A 3.7 mm four-core cable leaves the lower wall of a sealed case, and this part seals and anchors it: IPX5, 0 to 55 °C, a 50 N outward tug. Quantity 50,000 a year.

Datum: the cable's axis and the wall's flat inner face. The hole is 10.5 across at that face and widens outward at 1°. The case's outer surface lies about 5 mm out, sloping and curved, and the part should end flush with it around the cable.

It is fitted from inside, with the cable already in it. Inside, two stops stand 2.8 from the wall face. On the side toward the case's back, two ribs lie 5.8 from the axis. The outer end follows the case's slope, so it must go in only one way round.

Moulding the part straight onto the cable leaves no gap to seal between them and lets the cable pull on the whole length. TPE at 80 Shore A is soft enough to seal and firm enough to hold.

The tug is taken by an inner flange, 15 x 12 and 2.5 thick. About 70 mm² of it bears on the wall, so 50 N gives 0.7 MPa. The stops behind leave it 0.3 of play.

The flange reaches 5.6 toward the ribs and 6.4 the other way. Turned round, the long side hits the ribs, so the sloped outer face always matches the case.

The 10.4 body slips into the hole, and a bead 0.45 high is squeezed against the bore as the seal. Outside, a 5 mm collar runs on along the cable to 9.6 from the wall's inner face.

CAD program (FreeCAD, mm):

```python
"""Grommet."""

import math
import FreeCAD as App
import Part
from FreeCAD import Vector

LENGTH = 117.1
WIDTH = 65.9
TOP_R, TOP_CORNER, LOW_CORNER, VEE = 120, 8, 9.5, 7
BACK = 2
OUTSIDE = [(24, 0, 0, 2), (20, 0.1, 0.15, 10), (16, 0.25, 0.4, 25), (12, 0.55, 1, 50), (8.5, 1.1, 2.1, 85), (5.5, 2.3, 4.1, 115), (3.2, 4.4, 7, 130), (BACK, 7.3, 10.4, 130)]
LEAD_X = -16.2
LEAD_Z = 13
LEAD_D = 3.7
COLLAR_D = 5
COLLAR_Y = -1.9
GROMMET_D = 10.4
FLANGE_Y = 7.7
FLANGE_W = 15
FLANGE_T = 2.5
FLANGE_FRONT = 6.4
FLANGE_REAR = 5.6
BEAD = 0.45


def slope(degrees):
    return math.tan(math.radians(degrees))


def outline(side, low, point):
    """The case seen from the front, set in at sides and top by side and at the lower end by low."""
    half = WIDTH / 2 - side
    foot = low + half * slope(VEE)
    cos, sin = math.cos(math.radians(VEE)), math.sin(math.radians(VEE))

    # top corners, between the sides and the top arc
    top_r, corner = TOP_R - side, TOP_CORNER - min(side, 4)
    rise = math.sqrt((top_r - corner) ** 2 - (half - corner) ** 2)
    head = LENGTH - TOP_R + rise
    top_x = (half - corner) * top_r / (top_r - corner)
    top_y = LENGTH - TOP_R + rise * top_r / (top_r - corner)
    turn = math.atan2(rise, half - corner) / 2
    top_mid_x = half - corner + corner * math.cos(turn)
    top_mid_y = head + corner * math.sin(turn)

    # low corners and the point of the vee
    low_r = LOW_CORNER - min(side, 4)
    reach = low_r * slope((90 - VEE) / 2)
    foot_x, foot_y = half - reach * cos, foot - reach * sin
    turn = math.radians((90 - VEE) / 2)
    foot_mid_x = half - low_r + low_r * math.cos(turn)
    foot_mid_y = foot + reach - low_r * math.sin(turn)
    point_x, point_y = point * sin, low + point * slope(VEE) * sin
    tip_y = low + point / cos - point

    def line(a, b):
        return Part.LineSegment(Vector(*a), Vector(*b)).toShape()

    def arc(a, b, c):
        return Part.Arc(Vector(*a), Vector(*b), Vector(*c)).toShape()

    return Part.Wire([
        line((-half, head), (-half, foot + reach)),
        arc((-half, foot + reach), (-foot_mid_x, foot_mid_y), (-foot_x, foot_y)),
        line((-foot_x, foot_y), (-point_x, point_y)),
        arc((-point_x, point_y), (0, tip_y), (point_x, point_y)),
        line((point_x, point_y), (foot_x, foot_y)),
        arc((foot_x, foot_y), (foot_mid_x, foot_mid_y), (half, foot + reach)),
        line((half, foot + reach), (half, head)),
        arc((half, head), (top_mid_x, top_mid_y), (top_x, top_y)),
        arc((top_x, top_y), (0, LENGTH - side), (-top_x, top_y)),
        arc((-top_x, top_y), (-top_mid_x, top_mid_y), (-half, head)),
    ])


def tub(rows):
    wires = [outline(*row).translated(Vector(0, 0, z)) for z, *row in rows]
    return Part.makeLoft(wires, True, False, False, 8)


def turned(profile):
    """A round piece about z, from its (radius, z) corners."""
    points = [Vector(r, 0, z) for r, z in profile]
    face = Part.Face(Part.makePolygon(points + points[:1]))
    return face.revolve(Vector(0, 0, 0), Vector(0, 0, 1), 360)


def grommet_form():
    """Collar, a body flush with the housing, a sealing bead, and the flange that bears on the wall's inside at z = 0."""
    body = GROMMET_D / 2
    end = COLLAR_Y - FLANGE_Y
    case = tub(OUTSIDE).translated(Vector(-LEAD_X, -FLANGE_Y, -LEAD_Z)).rotated(Vector(0, 0, 0), Vector(1, 0, 0), 90)

    flange = Part.makeBox(FLANGE_W, FLANGE_FRONT + FLANGE_REAR, FLANGE_T, Vector(-FLANGE_W / 2, -FLANGE_FRONT, 0))
    flange = flange.makeFillet(4.5, [e for e in flange.Edges if e.BoundBox.ZLength > FLANGE_T / 2])

    collar = turned([(0, end), (COLLAR_D / 2, end), (COLLAR_D / 2, -2.6), (body, -2.6), (body + BEAD, -1.6), (body + BEAD, -1.1), (body, -0.6), (0, -0.6)])
    collar = collar.makeFillet(0.3, [e for e in collar.Edges if e.BoundBox.ZMax < end + 0.1])

    plug = Part.makeCylinder(body, FLANGE_Y, Vector(0, 0, -FLANGE_Y)).common(case)
    return plug.fuse(collar).removeSplitter().fuse(flange)


hole = Part.makeCylinder(LEAD_D / 2, 15, Vector(0, 0, -11))
result = grommet_form().cut(hole).removeSplitter()
Part.show(result)
```
